At the top of each of a drone's four nylon pods, this part carries an electric motor, and must hold the pod's full thrust of 54 N, away from the pod, and a twist of 0.8 N m. With the motor's foot as datum, the motor takes four M3 screws from below on a 25 mm circle; the pod's end face is 1 mm down, 56 mm across, with a bore of 52 mm that runs 15 mm deep; and two M3 rods on a 36 mm circle, opposite each other and 45° from the screws, come up the pod to hold the part down. They end 1.5 mm above the motor's foot, in two of its four 11 mm air holes, which lie on a 37 mm circle; a bearing closes the foot's middle. Cooling air must pass, rain may get in, and a year's need is 80.

Nylon would creep under motor screws and soften with the motor's heat, so the motor stands on metal. The part is round, and I turn it from 6061-T6 bar, then drill and anodise it.

It is a cup, 51.65 mm across and 11 mm deep, which leaves 0.175 mm all round for glue. The glued wall is about 1,540 mm², so 54 N is only 0.04 MPa. I still don't leave the motor to glue alone: the two rods screw into M3 threads in the floor and draw a 1 mm flange onto the pod's end.

The floor is 4 mm thick, enough for those threads, and has four 3.4 mm holes for the motor. Behind it the cup is bored to 47 mm to save weight, which leaves a 2.3 mm wall. A 14 mm opening leaves the shaft's end free, but the motor's bearing closes it to air. Air passes only through two 6 mm holes, and as drawn, 14 mm from the axis, the motor's foot covers part of them and leaves about 18 mm² of each. They must be drilled 18 mm from the axis instead, where they lie wholly under the motor's air holes and pass 28 mm² each.

CAD program (build123d, mm):

```python
"""Motor seat. Bonded into the top of the pod; two threaded rods that come up the pod draw its flange down."""

import math
from build123d import *

POD_END_D = 56
M3_CLEAR = 3.4
TURNED_EDGE = 0.5
MOTOR_PCD = 25
SEAT_FLANGE, SEAT_FLOOR, SEAT_H, SEAT_BORE, POD_BORE, SEAT_PLAY = 1, 4, 11, 47, 52, 0.35  # the play is the bond's gap
SEAT_EYE, SEAT_VENT_D, SEAT_VENT_R = 14, 6, 14
POD_ROD_PCD = 36
UP = (Align.CENTER, Align.CENTER, Align.MIN)


def post(d, z0, z1, at=((0, 0),), mode=Mode.ADD):
    """Upright cylinders from z0 to z1 in the part being built."""
    with Locations(*[(x, y, z0) for x, y in at]):
        Cylinder(d / 2, z1 - z0, align=UP, mode=mode)


def bore(d, z0, z1, at=((0, 0),)):
    post(d, z0, z1, at, Mode.SUBTRACT)


def circle_of(d, count, start=0):
    turns = [math.radians(start + 360 * k / count) for k in range(count)]
    return [(round(d / 2 * math.cos(t), 4), round(d / 2 * math.sin(t), 4)) for t in turns]


MOTOR_HOLES, SEAT_VENTS = circle_of(MOTOR_PCD, 4), circle_of(2 * SEAT_VENT_R, 4, 45)
POD_RODS = circle_of(POD_ROD_PCD, 2, 45)


def seat_cup(pilot, inside, vents):
    """A cup that carries a motor on z = 0."""
    with BuildPart() as part:
        post(pilot, -SEAT_H, 0)
        chamfer(part.edges().group_by(Axis.Z)[0], TURNED_EDGE)
        post(POD_END_D, -SEAT_FLANGE, 0)
        bore(inside, -SEAT_H, -SEAT_FLOOR)
        bore(SEAT_EYE, -SEAT_FLOOR, 0)
        bore(M3_CLEAR, -SEAT_FLOOR, 0, MOTOR_HOLES)
        bore(SEAT_VENT_D, -SEAT_FLOOR, 0, vents)  # cooling air
    return part.part


with BuildPart() as part:
    add(seat_cup(POD_BORE - SEAT_PLAY, SEAT_BORE, SEAT_VENTS[1::2]))
    bore(3, -SEAT_FLOOR, 0, POD_RODS)

result = part.part
```
